By turning this part with a 5 mm hex key, the user of a boring head sets the cut, reading steps of 0.0125 mm of slide movement or finer. All positions are along its axis from the head's centre, with the slide centred. An M10 × 0.5 thread in the body runs from 9 to 25 mm behind centre; in front of it an 18 H7 channel is open to the front face, 25 mm ahead. The part must drive the slide both ways through a flat tongue 3.98 mm thick, centred 15 mm in front and straddling the axis with an 11 mm saddle on one side only. Ahead of the tongue the slide leaves room for 19 mm across; behind it too, but only as far as 6 mm in front of centre, and 15 mm across from there on. Travel is 16 mm rearward and ends when the part meets the channel's floor, where a key may be forced to 5 N m. The slide resists with up to 200 N. Grease and some coolant reach it; 3,000 a year are needed.

With a 0.5 mm pitch, 50 marks give 0.01 mm each. On a 17 mm dial they stand 1.07 mm apart, still easy to read, and longer marks pick out every fifth and tenth.

A groove 4 mm wide and 10 mm in diameter takes the tongue with 0.02 mm of play. Because the tongue pushes on one side only, a 6 mm long collar follows, ground to 17.97 mm, which runs in the channel and takes the tilt. Its rear face lies 7 mm in front of centre, so it meets the channel floor after 16 mm. The thread reaches 23 mm behind centre, which puts 13 mm in engagement there.

The hex socket is 5 mm deep and stays within the 6 mm dial; only its 5 mm pilot hole runs 0.5 mm on into the slimmer groove. At the 9.2 mm thread relief, 5 N m gives 33 MPa in shear.

It is turned from tempered 42CrMo4 bar. The dial and collar are nitrided for wear; the thread is too fine for that and is stopped off.

The model, in FreeCAD:

```python
"""Dial screw. The dial's face is at z = 0. The groove between dial and collar carries the slide along by its tongue."""

import math
import FreeCAD as App
import Part
from FreeCAD import Vector

EDGE = 0.5
CHANNEL_D = 18  # H7: the screw's collar runs in it, and its floor ends the travel
DIAL_D = 17
DIAL_EDGE = 0.2
DIAL_T, SCREW_L = 6, 46
GROOVE_D, GROOVE_W = 10, 4
COLLAR_L, COLLAR_PLAY = 6, 0.03  # the screw's journal in the channel
FEED_D = 10
FEED_RELIEF_D, FEED_RELIEF_W = 9.2, 1.5
KEY_AF, KEY_MOUTH = 5.1, 7  # for a 5 mm ISO 2936 key
KEY_L, KEY_PILOT_D, KEY_PILOT_L = 5, 5, 6.5
DIVISIONS = 50
TICKS = ((1, 1.2), (5, 1.7), (10, 2.2))  # every so many divisions, length
TICK_DEPTH = 0.15
COLLAR_D = CHANNEL_D - COLLAR_PLAY
HEAD_L = DIAL_T + GROOVE_W + COLLAR_L
X, Z = Vector(1, 0, 0), Vector(0, 0, 1)

# Half section: radius, z
profile = [
    (0, 0),
    (DIAL_D / 2 - DIAL_EDGE, 0),
    (DIAL_D / 2, -DIAL_EDGE),
    (DIAL_D / 2, -DIAL_T),
    (GROOVE_D / 2, -DIAL_T),
    (GROOVE_D / 2, -DIAL_T - GROOVE_W),
    (COLLAR_D / 2, -DIAL_T - GROOVE_W),
    (COLLAR_D / 2, -HEAD_L + EDGE),
    (COLLAR_D / 2 - EDGE, -HEAD_L),
    (FEED_RELIEF_D / 2, -HEAD_L),
    (FEED_RELIEF_D / 2, -HEAD_L - FEED_RELIEF_W),
    (FEED_D / 2, -HEAD_L - FEED_RELIEF_W),
    (FEED_D / 2, -SCREW_L + EDGE),
    (FEED_D / 2 - EDGE, -SCREW_L),
    (0, -SCREW_L),
    (0, 0),
]
section = Part.Face(Part.makePolygon([Vector(r, 0, z) for r, z in profile]))
screw = section.revolve(Vector(0, 0, 0), Z, 360)

# Key socket
screw = screw.cut(Part.makeCylinder(KEY_PILOT_D / 2, KEY_PILOT_L, Vector(0, 0, -KEY_PILOT_L)))
screw = screw.cut(Part.makeCone(0, KEY_MOUTH / 2, KEY_MOUTH / 2, Vector(0, 0, -KEY_MOUTH / 2)))
key_r = KEY_AF / 2 / math.cos(math.radians(30))
corners = [
    Vector(key_r * math.cos(math.radians(60 * i)), key_r * math.sin(math.radians(60 * i)), 0)
    for i in range(6)
]
hexagon = Part.Face(Part.makePolygon(corners + corners[:1]))
screw = screw.cut(hexagon.extrude(Vector(0, 0, -KEY_L)))

# Dial ticks: V grooves, cut by square bars set on edge
side = TICK_DEPTH * math.sqrt(2)
ticks = []
for i in range(DIVISIONS):
    length = max(l for every, l in TICKS if i % every == 0)
    tick = Part.makeBox(2 * length, side, side, Vector(-length, -side / 2, -side / 2))
    tick.rotate(Vector(0, 0, 0), X, 45)
    tick.translate(Vector(DIAL_D / 2, 0, 0))
    tick.rotate(Vector(0, 0, 0), Z, 90 + i * 360 / DIVISIONS)
    ticks.append(tick)
screw = screw.cut(ticks)

result = screw.removeSplitter()
Part.show(result)
```
